The bezel is the face of a bench chiller: a front with a sloping control panel above. A 550 W power supply sits behind the metal frame that carries it. It takes key presses, knocks and soapy water.

Mm: x back from the case front, y from the middle (service side negative), z from the bench.

- Frame: upright at x 0, then sloping back at 40° from z 278. Holes for 2.9 screws from behind: y ±60, z 40 and 258.
- Case: y ±100, from z 8; its top starts at x 67, z 343, where the panel's face must meet it at 40°.
- Keypad, centred 49 down the slope from there: a 154×78 film, corners R14, over a 120×64 stack, 2 thick.
- Display: 94×26, centred 15 above the keypad's centre, 1.5 proud of the frame.
- Key plug: passes a 36×13 opening in the frame, 9.5 below that centre, y −36.
- Badge: y −94 to 37, z 44 to 69, its top corner at y 37 rounded to R22.

It may stand out 40 mm. We need 1,500 a year.

Front, sloping panel, keypad bed and screw posts can be one piece if it is moulded. In sheet metal, the bed and posts would be extra parts. At 1,500 a year that earns a tool. The ABS is a V0 grade, because a power supply sits behind.

- **Shape.** The front is bowed to a 550 mm radius, 17 mm proud in the middle and about 8 mm at the sides. The bow stiffens a large thin face. Walls are 3 mm, with 1° of draft.
- **Keypad.** The film lies in a 1 mm recess, which protects its edge. The stack lies in a bed 2 mm deeper, 0.4 mm clear all round, with 2 mm of wall behind it. The bed's lower side leans back, or it would lock in a mould that opens along x.
- **Openings.** The display's is 96 × 28 mm, 1 mm more than the display on each side.
- **Screw posts.** Four hollow posts, about 6 mm thick, take screws from behind, so none show.
- **Badge.** Its recess is 0.6 mm deep and follows the bow.

The model, in build123d:

```python
"""Bezel."""

from functools import cache
from math import cos, radians, sin, tan
from build123d import *

REAR = Vector(1, 0, 0)
FAR = Vector(0, 1, 0)
NEAR = -FAR
ON = (Align.CENTER, Align.CENTER, Align.MIN)
CUT, BOTH = Mode.SUBTRACT, (-1, 1)
PLAY = 0.2
DEPTH, HALF, BOTTOM, TOP = 260, 100, 8, 343
SLOPE, SLOPE_X, KNEE_Z = radians(40), 67, 278
NOSE, BOW_R, BEZEL_WALL, BEZEL_R, DRAFT = 17, 550, 3, 4, 1
PANEL_DROP, PANEL_W, PANEL_H, PANEL_R, RECESS = 49, 154, 78, 14, 1
LCD_V = 15
BADGE_Y, BADGE_Z, BADGE_R, BADGE_DEEP = (-94, 37), (44, 69), 22, 0.6
KEYPAD, KEYPAD_T, KEY_PLUG = (120, 64), 1, (36, -9.5)  # key board and pane are each this thick
PANEL = Plane((SLOPE_X - PANEL_DROP * cos(SLOPE), 0, TOP - PANEL_DROP * sin(SLOPE)), NEAR, (-sin(SLOPE), 0, cos(SLOPE)))
KEYPAD_SEAT, SEAT_WALL = PANEL.offset(-RECESS - 2 * KEYPAD_T), BEZEL_WALL - RECESS
PANEL_OPENINGS = [((0, LCD_V), 96, 28), (KEY_PLUG, 36, 13)]  # for the display and the keys' plug


def seats(way, points):
    """Places on a face that looks this way."""
    return [Plane(tuple(p), z_dir=way).location for p in points]


BEZEL_SCREWS = seats(REAR, [(0, 60 * s, z) for s in BOTH for z in (40, 258)])


def turned(*outline):
    """A round body from its half section (r, z)."""
    with BuildPart() as body:
        with BuildSketch(Plane.XZ):
            Polygon(*outline, align=None)
        revolve()
    return body.part


@cache
def case_room(margin=1):
    """All that lies behind the cover's front edge."""
    brow = KNEE_Z + SLOPE_X * tan(SLOPE)
    with BuildPart() as room:
        with BuildSketch(Plane.XZ):
            Polygon((0, -margin), (DEPTH, -margin), (DEPTH, TOP + margin), (SLOPE_X, TOP + margin), (SLOPE_X, brow), (0, KNEE_Z), align=None)
        extrude(amount=HALF + margin, both=True)
    return room.part


@cache
def bezel_body(inset):
    """The bowed front and its slope, solid."""
    with BuildPart() as body:
        with BuildSketch(Plane.YZ.offset(SLOPE_X)):
            with Locations((0, BOTTOM - 1 + inset)):
                Rectangle(2 * (HALF - inset) + 1, TOP, align=(Align.CENTER, Align.MIN))
        extrude(amount=-SLOPE_X - 2 * NOSE, taper=DRAFT)
        with Locations((BOW_R - NOSE, 0)):
            Cylinder(BOW_R - inset, 2 * TOP, align=ON, mode=Mode.INTERSECT)
        split(bisect_by=PANEL.offset(-inset), keep=Keep.BOTTOM)
        fillet(body.edges().filter_by(lambda e: e.center().X < SLOPE_X - 1), BEZEL_R - inset)
        add(case_room(), mode=CUT)
        with BuildSketch(PANEL):
            RectangleRounded(PANEL_W + 4, PANEL_H + 4, PANEL_R + 2)
        extrude(amount=-RECESS, taper=55, mode=CUT)
    return body.part


def rebate(floor, margin, depth):
    """The keypad's bed, or the pad behind it; its lower side lies back, so that it leaves the mould."""
    with BuildPart() as bed:
        for z, ramp, draft in ((0, 0, 0), (depth, 1.5 * depth, 0.6)):
            with BuildSketch(floor.offset(z)), Locations((0, -ramp / 2)):
                Rectangle(KEYPAD[0] + 2 * margin + draft, KEYPAD[1] + 2 * margin + ramp)
        loft(ruled=True)
    return bed.part


def badge_recess():
    with BuildPart() as recess:
        with BuildSketch(Plane.YZ) as outline, Locations((BADGE_Y[0], BADGE_Z[0])):
            Rectangle(BADGE_Y[1] - BADGE_Y[0], BADGE_Z[1] - BADGE_Z[0], align=Align.MIN)
            fillet(outline.vertices().sort_by(lambda v: v.X + v.Y)[-1], BADGE_R)
        extrude(amount=-NOSE - 1)
        with Locations((BOW_R - NOSE, 0)):
            Cylinder(BOW_R - BADGE_DEEP, TOP, align=ON, mode=CUT)
    return recess.part


with BuildPart() as room:
    add(bezel_body(BEZEL_WALL))
    with Locations(*BEZEL_SCREWS):  # screw bosses
        add(turned((1.2, 0), (3.1, 0), (3.3, -NOSE), (1.05, -NOSE)), mode=CUT)
    add(rebate(KEYPAD_SEAT.offset(-SEAT_WALL), 2.5, SEAT_WALL), mode=CUT)
with BuildPart() as bezel:
    add(bezel_body(0))
    add(room.part, mode=CUT)
    add(rebate(KEYPAD_SEAT, 2 * PLAY, 2 * KEYPAD_T), mode=CUT)
    with BuildSketch(KEYPAD_SEAT):
        for at, w, h in PANEL_OPENINGS:
            with Locations(at):
                Rectangle(w, h)
    extrude(amount=-SEAT_WALL, mode=CUT)
    add(badge_recess(), mode=CUT)

result = bezel.part
```
